At the back of a demolition robot an arm carries the supply cable clear of the machine. This part stands between the arm and its bracket.

- Datum: the bracket's flat top, with the origin midway between two M8 screws that lie at x = −10 and x = +10.
- The bracket is 60 mm wide, with its top flat over the middle 42 mm between the bends, and reaches from x = −40 to x = +26.
- The arm's underside lies 22 mm above the bracket. The arm is a box section 40 mm wide, running along x; its rounded corners leave 28 mm of the underside flat.
- The screws pass down through the arm and this part into nuts under the bracket.
- The site's cable pulls with up to 300 N at x = 237.
- Outdoors, wet and dusty.
- 150 a year.

The pull makes 300 N × 0.237 m = 71 Nm at the post, so what matters is a wide, solid seat. Two loose sleeves round the screws would give the arm only narrow feet to rock on.

I saw a 22 mm slice from 48 mm round S235 bar and drill two 9 mm holes through it. The diameter is more than the arm's 40 mm, so the arm bears across the whole 28 mm of its flat. Lengthwise the post also stays on the bracket, which ends 2 mm beyond the post's edge. Sideways it reaches 3 mm past the bracket's flat at each side, over the bends; the 42 mm that bear are still wider than the arm.

When the cable pulls down, the arm tips over that edge, 24 mm from the centre. The further screw then carries 1.9 kN at most, little for an M8. Sawing and drilling need no tooling, and the slice is tumbled and painted.

CAD program (build123d, mm):

```python
"""Lead post."""

from functools import cache
from build123d import *

CLEAR = {3: 3.4, 4: 4.5, 5: 5.5, 6: 6.6, 8: 9, 10: 11, 12: 13.5}
LEAD_POST_D = 48
LEAD_POST_T = 22
LEAD_POST_X = 723
LEAD_BOLT_X = (LEAD_POST_X - 10, LEAD_POST_X + 10)
UP = (Align.CENTER, Align.CENTER, Align.MIN)


@cache
def make_lead_post():
    with BuildPart() as part:
        Cylinder(LEAD_POST_D / 2, LEAD_POST_T, align=UP)
        with Locations(*((x - LEAD_POST_X, 0) for x in LEAD_BOLT_X)):
            Hole(CLEAR[8] / 2)
    return part.part


result = make_lead_post()
```
